Left half of a toy robot's head. Origin: head centre; x left, y back, z up; (y, z) below.

- Right half at x = 0: pilot for an ST2.2 screw with a 4.2 mm head at (26, -12.5), dowel 2.1 x 3 at (-19, 24.3).
- Gearbox boss: 4.4 mm, ends at x = 28, (-5.2, -4.7). An ST2.2 ear screw clamps the shell to it.
- Ear: 31.4 mm drum on x = 29.5, centre (0, 0.9). Its antenna's back is at x = 32.
- Visor: sphere R55 about y = 17, edge 68.6 x 42 mm, centred on z = -0.4.
- Board tab: to x = 30, 10 high, y = -22.6 to -21.4.
- Crown: R14.7; flange R16.3, z = 29.05 to 30.25.
- Battery tray: side x = 25, front y = -12.1, underside z = -1.5.
- Rear battery cover: to x = 24.25, z = -0.65 to 22.05, with screw lobes to z = -8.15 and 29.55.
- Crown and cover lie flush on R36.
- Torso top: z = -21.7 at the seam, falling 0.7 degrees to each side; R26.2, with the chest flattened to y = -24.9.
- 15 N down from the crown. 100,000 a year.

Crown and cover fix the dome at 36 mm radius. I add round cheeks, a hood around the face and a short neck, all in 1.5 mm injection-moulded ABS. The mould opens along x, so the face's outline peaks slightly at the seam to let the shell out.

The neighbours are trapped between the halves, which saves screws. The hood overlaps the visor's edge by 1 mm. A seat, open to the front, takes the board's tab; the board is screwed to the visor, which the hood keeps in. Stops hold the tray, and two ribs with their tops at z = 29 carry the crown.

The crown's 15 N must reach the gearbox. A cup with a 4.7 mm bore sits over the gearbox's boss, so the boss bears the load and the ear screw only clamps.

At the seam, the screw runs in a hollow boss with a 1.3 mm seat, and a dowel hole sits at the opposite, upper front corner. That hole is straight at 2.2 mm for its first 3.4 mm and tapers only beyond, because the dowel ends at 3 mm. With a taper from the mouth to a 2.2 mm seat 9.2 mm deep, it would still be 2.4 mm wide at the dowel's end, and the halves could shift 0.16 mm each way instead of 0.05 mm. A small bracket stands behind the antenna, because a child will push it. The floor stays 0.2 mm above the torso.

The model, in FreeCAD:

```python
"""Left head."""

import math

import FreeCAD as App
import Part
from FreeCAD import Vector

WALL = 1.5  # shells
THIN = 1.3  # seat under the screw's head
DRAFT = 1.0
FINE = 0.7  # draft of ribs and inner walls
PLAY = 0.1  # basic gap between pieces
CLEAR_D = 2.4
BOSS_D = 4.4
HEAD_ROOM_D = 4.8
PEG_D = 2.1  # dowels of the shells
TABLE_TOP = 65.3
TORSO_ROWS = [(TABLE_TOP + 0.1, 27.7, 13.9, 27.45), (76, 27.55, 16.2, 27.05), (86, 27.05, 18.4, 26.25), (96.6, 26.2, 20.6, 24.9)]
TORSO_TOP = TORSO_ROWS[-1][0]
NECK_W, NECK_L, NECK_CORNER = 46.4, 50, 18
HEAD_Z, HEAD_R, CHEEK_R = 118.3, 36, 23.7  # its back is round
HOOD_X, HOOD_R, HOOD_Y, HOOD_TAPER = 12.8, 24, -41, 2
FACE_Y = 17
VISOR_R = 55
OPENING_X, OPENING_R, OPENING_Z = 13.3, 20, -0.4
CROWN_R, CROWN_SEAT, CROWN_RIB_Y = 14.7, 29, 9
EAR_Z = 0.9
EAR_R = 15.6
EAR_SEAT = 29.5
EAR_SCREW = (-5.2, -4.7)
ANTENNA_X = 32
ANTENNA_BRACKET = 22.3
HEAD_SCREW, HEAD_PEG = (26, -12.5), (-19, 24.3)
BOARD_Y = -21.4
BOARD_T = 1.2
BOARD_W = 55
BOARD_TAB_X = 30
BOARD_TAB_H = 10
TRAY_Z, TRAY_X, TRAY_H, TRAY_FLOOR, TRAY_WALL = 10.7, 23.8, 11, -10.9, 1.2  # its middle, half sizes inside, and floor
COVER_SCREWS = (-4.4, 25.8)  # heights


def polar(radius, angle, centre=(0, 0)):
    return centre[0] + radius * math.cos(math.radians(angle)), centre[1] + radius * math.sin(math.radians(angle))


def slope(angle):
    return math.tan(math.radians(angle))


BOARD_FRONT = BOARD_Y - BOARD_T


def polygon(points, corner=0):
    """A face on XY; corner rounds all its points but those on the seam, x = 0."""
    points = [Vector(x, y, 0) for x, y in points]
    corners = []
    for before, point, after in zip(points[-1:] + points[:-1], points, points[1:] + points[:1]):
        if corner and point.x:
            a = (before - point).normalize()
            b = (after - point).normalize()
            half = a.getAngle(b) / 2
            reach = corner / math.tan(half)
            middle = point + (a + b).normalize() * (corner / math.sin(half) - corner)
            corners.append((point + a * reach, middle, point + b * reach))
        else:
            corners.append((point,))
    edges = []
    for this, following in zip(corners, corners[1:] + corners[:1]):
        if len(this) == 3:
            edges.append(Part.Arc(*this).toShape())
        edges.append(Part.LineSegment(this[-1], following[0]).toShape())
    return Part.Face(Part.Wire(edges))


def pad(x, y0, y1, z0, z1, length, draft):
    """A block that starts at x and runs along x, either way; draft narrows it as it goes."""
    wires = []
    for at, inset in ((x, 0), (x + length, abs(length) * slope(draft))):
        a, b, c, d = y0 + inset, y1 - inset, z0 + inset, z1 - inset
        wires.append(Part.makePolygon([Vector(at, a, c), Vector(at, b, c), Vector(at, b, d), Vector(at, a, d), Vector(at, a, c)]))
    return Part.makeLoft(wires, True, True)


def peg(x, at, d, length, draft=DRAFT):
    """A boss, pin or cored hole along x that starts at x with diameter d; at is (y, z)."""
    base = Vector(x, at[0], at[1])
    way = Vector(math.copysign(1, length), 0, 0)
    if draft:
        return Part.makeCone(d / 2, d / 2 - abs(length) * slope(draft), abs(length), base, way)
    return Part.makeCylinder(d / 2, abs(length), base, way)


def hole(x, at, d, length, lead_in=0):
    """A straight pin hole, with a lead-in at its mouth."""
    pin = peg(x, at, d, length, 0)
    if lead_in:
        pin = pin.fuse(peg(x, at, d + 2 * lead_in, math.copysign(1.5 * lead_in, length), 45))
    return pin


def neck_outline(inset):
    """Even about the seam and longest there, so that the shells leave their moulds."""
    x, y = NECK_W / 2 - inset, NECK_L / 2 - inset - 0.2
    peak = y + x * slope(FINE)
    return polygon([(0, peak), (-x, y), (-x, -y), (0, -peak), (x, -y), (x, y)], NECK_CORNER - inset)


def stadium(y, x, radius, z=0):
    """The face's outline, peaked a little at the seam so that it leaves the mould."""
    peak = radius + x * slope(FINE + 0.2)
    top, foot = Vector(0, y, z + peak), Vector(0, y, z - peak)
    right_top, right, right_foot = Vector(x, y, z + radius), Vector(x + radius, y, z), Vector(x, y, z - radius)
    left_top, left, left_foot = Vector(-x, y, z + radius), Vector(-x - radius, y, z), Vector(-x, y, z - radius)
    return Part.Wire([
        Part.LineSegment(top, right_top).toShape(),
        Part.Arc(right_top, right, right_foot).toShape(),
        Part.LineSegment(right_foot, foot).toShape(),
        Part.LineSegment(foot, left_foot).toShape(),
        Part.Arc(left_foot, left, left_top).toShape(),
        Part.LineSegment(left_top, top).toShape(),
    ])


def face_ball(radius):
    ball = Part.makeSphere(radius).rotated(Vector(0, 0, 0), Vector(0, 0, 1), 90)
    return ball.translated(Vector(0, FACE_Y, 0))


def dome(radius):
    return Part.makeSphere(radius).rotated(Vector(0, 0, 0), Vector(0, 0, 1), 180)


def head_form(inset):
    """A dome over round cheeks, with the hood of the face in front and a short neck below."""
    radius, cheek = HEAD_R - inset, CHEEK_R - inset
    hood = Part.makeLoft([stadium(y, HOOD_X, HOOD_R - inset - (y - HOOD_Y) * slope(HOOD_TAPER)) for y in (HOOD_Y, 0)], True, True)
    hood = hood.common(face_ball(VISOR_R + PLAY + WALL - inset))
    if not inset:
        visor = [f for f in hood.Faces if isinstance(f.Surface, Part.Sphere)][0]
        hood = hood.makeFillet(0.7, visor.OuterWire.Edges)

    top, brow, widest, jaw, chin, foot = [Vector(-u, 0, v) for u, v in (
        (0, radius),
        polar(radius, 45),
        (radius, 0),
        polar(cheek, -45, (radius - cheek, 0)),
        (radius - cheek, -cheek),
        (0, -cheek),
    )]
    profile = Part.Wire([
        Part.Arc(top, brow, widest).toShape(),
        Part.Arc(widest, jaw, chin).toShape(),
        Part.LineSegment(chin, foot).toShape(),
        Part.LineSegment(foot, top).toShape(),
    ])
    form = Part.Face(profile).revolve(Vector(0, 0, 0), Vector(0, 0, 1), 360)
    neck = neck_outline(inset).translated(Vector(0, 0, -15)).extrude(Vector(0, 0, TORSO_TOP - HEAD_Z + 14.5 - 2 * inset))
    return form.fuse(hood).fuse(neck)


def hatch_outline():
    """The battery hatch, with a lobe for each screw."""
    x, low, high, lobe = TRAY_X + 0.6, TRAY_Z - TRAY_H - 0.5, TRAY_Z + TRAY_H + 0.5, 3.9
    half = [(lobe - 1.2, COVER_SCREWS[0] - lobe), (lobe + 1.4, low - 0.3), (x, low), (x, high), (lobe + 1.4, high + 0.3), (lobe - 1.2, COVER_SCREWS[1] + lobe)]
    face = polygon(half + [(-u, v) for u, v in half[::-1]], 1)
    return face.rotated(Vector(0, 0, 0), Vector(1, 0, 0), 90)


def head_floor(rise, way, y, length):
    """All under a face of the head's floor, which slopes from the seam."""
    z = TORSO_TOP + 2 * PLAY - HEAD_Z + rise
    edge = z + way * 40 * slope(FINE)
    points = [(-40, -45), (40, -45), (40, edge), (0, z), (-40, edge), (-40, -45)]
    return Part.Face(Part.makePolygon([Vector(u, y, v) for u, v in points])).extrude(Vector(0, length, 0))


def torso_room():
    """The recess under the head, behind the chin, in which the torso ends."""
    radius, _, chest = (size + 2 * PLAY for size in TORSO_ROWS[-1][1:])
    recess = Part.makeCylinder(radius + 0.6, 24, Vector(0, 0, -42)).rotated(Vector(0, 0, 0), Vector(0, 0, 1), 90)
    recess = recess.common(Part.makeCylinder(30, 24, Vector(0, 30 - chest - 0.3, -42)))
    recess = recess.fuse(Part.makeBox(60, 32, 24, Vector(-30, 0, -42)))
    return recess.common(head_floor(0, -1, -40, 80))


def head_openings():
    """Face, crown, hatch and neck."""
    face = Part.Face(stadium(-20, OPENING_X, OPENING_R, OPENING_Z)).extrude(Vector(0, -60, 0))
    return [
        face.cut(face_ball(VISOR_R - 1)),
        Part.makeCylinder(CROWN_R + PLAY, 50, Vector(0, 0, CROWN_SEAT + 1)),
        hatch_outline().translated(Vector(0, 12, 0)).extrude(Vector(0, 60, 0)),
        torso_room(),
        neck_outline(WALL).translated(Vector(0, 0, -17)).extrude(Vector(0, 0, -9)),
    ]


def head_shell():
    """The half at +x, without what tells left from right."""
    seat, ear = EAR_SEAT - WALL, (0, EAR_Z)
    room = head_form(WALL)
    room = room.cut(head_floor(1.2, 1, -27.2, 60).rotated(Vector(0, -27.2, 0), Vector(0, 0, 1), FINE))
    room = room.cut(peg(40, ear, 2 * (EAR_R + WALL + 0.5), seat - 40))
    # seat for the board's tab, stops for the tray, ledges for the crown
    tab = BOARD_TAB_H / 2 + PLAY
    room = room.cut(pad(36, BOARD_Y + 0.02, BOARD_Y + 1.5, -tab - 1.4, tab + 1.4, BOARD_W / 2 - 1.5 - 36, 0.5))
    for z in (tab, -tab - 1.4):
        room = room.cut(pad(36, BOARD_FRONT - 0.3, BOARD_Y + 1, z, z + 1.4, BOARD_W / 2 + 0.3 - 36, 0.5))
    room = room.cut(pad(36, BOARD_FRONT - 0.3, BOARD_Y + 1, -tab - 1, tab + 1, BOARD_TAB_X + PLAY - 36, 0.5))
    floor = TRAY_FLOOR - TRAY_WALL - PLAY / 2
    room = room.cut(pad(34, floor - 1.4, floor, TRAY_Z - 2.5, TRAY_Z + 2.5, TRAY_X - 1.5 - 34, 0.5))
    under = TRAY_Z - TRAY_H - TRAY_WALL - 0.25
    room = room.cut(pad(34, 0, 12, under - 1.4, under, TRAY_X - 1.5 - 34, 0.5))
    room = room.cut(pad(34, -5, 5, TRAY_Z - 6, TRAY_Z - 4.6, TRAY_X + TRAY_WALL + 0.3 - 34, 0.5))
    for y in (-CROWN_RIB_Y, CROWN_RIB_Y):
        room = room.cut(pad(24, y - 0.75, y + 0.75, CROWN_SEAT - 3, CROWN_SEAT, -15, FINE))
    room = room.cut(peg(24, HEAD_PEG, BOSS_D + 0.9, -24))
    room = room.cut(peg(seat, EAR_SCREW, BOSS_D + 2.8, -2))  # cup for the gearbox's boss

    shell = head_form(0).common(Part.makeBox(50, 100, 100, Vector(0, -50, -50)))
    shell = shell.cut(room)
    for opening in head_openings():
        shell = shell.cut(opening)
    shell = shell.cut(peg(40, ear, 2 * (EAR_R + 0.5), EAR_SEAT - 40))
    shell = shell.cut(hole(seat, EAR_SCREW, CLEAR_D, WALL))
    shell = shell.cut(hole(seat - 2, EAR_SCREW, BOSS_D + 3 * PLAY, 2, 0.4))
    return shell


def head_boss(d):
    """A boss from the seam to the back of the head."""
    return peg(26, HEAD_SCREW, d, -26).common(head_form(WALL / 2))


# behind the antenna
bracket = pad(26, -2, 2, EAR_Z + EAR_R + 0.7, ANTENNA_BRACKET, ANTENNA_X - PLAY - 26, DRAFT)
bracket = bracket.cut(dome(HEAD_R - WALL / 2))

shell = head_shell()
shell = shell.fuse(bracket)
shell = shell.fuse(head_boss(HEAD_ROOM_D + 3.4))
shell = shell.cut(peg(26, HEAD_SCREW, HEAD_ROOM_D + 0.6, THIN - 26))
shell = shell.cut(hole(0, HEAD_SCREW, CLEAR_D, THIN))
shell = shell.cut(hole(0, HEAD_PEG, PEG_D + PLAY, 3.4))  # straight as far as the dowel reaches
shell = shell.cut(peg(3.4, HEAD_PEG, PEG_D + PLAY, 12 - 3.4))  # cored on with draft

result = shell.removeSplitter()
Part.show(result)
```
